Design the gear that takes the drive off a small servo motor. The motor gives 6.8 mN m at stall and runs up to 20,000 rpm.

Measure z from the motor's front face.
- Shaft: 1.5 mm, tip at z = 3.3, with a flat 0.55 mm from the axis from z = 1.65 to the tip. The motor is closed at the back, so the shaft cannot be supported against a press.
- Driven wheel: brass, 43 teeth, module 0.3, 20°, shift -0.45, 7.95 mm between axes, face from z = 1.9 to 2.9.
- Room: a well 4.3 mm across, from z = 0.7 to 3.6, open on the wheel's side.

Tooth play matters little here, since it is divided by more than 50 at the output. Greased. We build 20,000 servos a year, with one in each.

A centre distance of 7.95 mm at module 0.3 leaves 53 - 43 = 10 teeth. Ten teeth undercut unless shifted by about 0.41, so I use +0.45, which also matches the wheel's -0.45. It raises the root to 2.52 mm and leaves 0.5 mm of metal round the bore. The tips are cut to 3.8 mm.

The tooth force is only 0.0068 / 0.0015 = 4.5 N, so brass is enough, and it broaches and hobs easily.

No press is allowed, so the D-shaped bore is 0.02 mm free on the shaft. The flat carries the torque and retaining compound holds the pinion in place. A countersink at the lower end seats on the end of the shaft's flat and sets the height without a gauge.

The pinion is 1.8 mm long and overlaps the 1 mm wheel by 0.4 mm at each end.

The model, in FreeCAD:

```python
"""Motor pinion. z = 0 is its lower end, 1.5 mm above the motor's front face."""

import math

import FreeCAD as App
import Part
from FreeCAD import Vector


class Gear:
    def __init__(self, module, teeth, shift, angle=20, blank=0, backlash=0.02):
        self.module = module
        self.teeth = teeth
        self.shift = shift
        self.angle = angle
        self.blank = blank  # outside diameter, where the tips are cut short
        self.backlash = backlash  # off each tooth

    @property
    def tip_d(self):
        return self.blank or self.module * (self.teeth + 2 + 2 * self.shift)

    @property
    def root_d(self):
        return self.module * (self.teeth - 2.5 + 2 * self.shift)


MOTOR_PINION = Gear(0.3, 10, 0.45, blank=3.8)
BORE_CHAMFER = 0.15
MOTOR_PINION_L = 1.8
GLUE_PLAY = 0.02  # the motor pinion slides onto its shaft's flat, with retaining compound
MOTOR_SHAFT_D = 1.5
MOTOR_FLAT_X = 0.55


def polar(r, a):
    return Vector(r * math.cos(a), r * math.sin(a), 0)


def flank(gear, low, high, grow=0.0, count=6):
    """(radius, half angle of the tooth) along an involute flank."""
    alpha = math.radians(gear.angle)
    base = gear.module * gear.teeth * math.cos(alpha) / 2
    thick = gear.module * (math.pi / 2 + 2 * gear.shift * math.tan(alpha)) - gear.backlash + 2 * grow
    roll = lambda a: math.tan(a) - a
    radii = [low + (high - low) * k / (count - 1) for k in range(count)]
    return [(r, thick / (gear.module * gear.teeth) + roll(alpha) - roll(math.acos(min(base / r, 1)))) for r in radii]


def spline(points):
    curve = Part.BSplineCurve()
    curve.interpolate(points)
    return curve.toShape()


def gear_outline(gear):
    """Involute teeth with round roots; a tooth stands on +x."""
    root, tip, pitch = gear.root_d / 2, gear.tip_d / 2, math.tau / gear.teeth
    side = flank(gear, root + gear.module / 4, tip)
    edges = []
    for k in range(gear.teeth):
        rise = [polar(r, k * pitch - a) for r, a in side]
        fall = [polar(r, k * pitch + a) for r, a in reversed(side)]
        next_rise = polar(side[0][0], (k + 1) * pitch - side[0][1])
        edges += [
            spline(rise),
            Part.Arc(rise[-1], polar(tip, k * pitch), fall[0]).toShape(),
            spline(fall),
            Part.Arc(fall[-1], polar(root, (k + 0.5) * pitch), next_rise).toShape(),
        ]
    return Part.Face(Part.Wire(edges))


def bore(x, y, d, z0, z1, taper):
    """A round from z0 to z1 that narrows toward z1 by the taper."""
    height = z1 - z0
    end_r = d / 2 - height * math.tan(math.radians(taper))
    return Part.makeCone(d / 2, end_r, height, Vector(x, y, z0))


def flatted(d, flat_x):
    """A round with one flat, on +x."""
    a = math.acos(flat_x / (d / 2))
    start, end = polar(d / 2, a), polar(d / 2, -a)
    arc = Part.Arc(start, Vector(-d / 2, 0, 0), end).toShape()
    flat = Part.LineSegment(end, start).toShape()
    return Part.Face(Part.Wire([arc, flat]))


def motor_pinion_bore():
    return flatted(MOTOR_SHAFT_D + GLUE_PLAY, MOTOR_FLAT_X + GLUE_PLAY / 2)


part = gear_outline(MOTOR_PINION).extrude(Vector(0, 0, MOTOR_PINION_L))
part = part.cut(motor_pinion_bore().extrude(Vector(0, 0, MOTOR_PINION_L)))
part = part.cut(bore(0, 0, MOTOR_SHAFT_D + 2 * BORE_CHAMFER, 0, MOTOR_SHAFT_D / 3, 45))

result = part
Part.show(result)
```
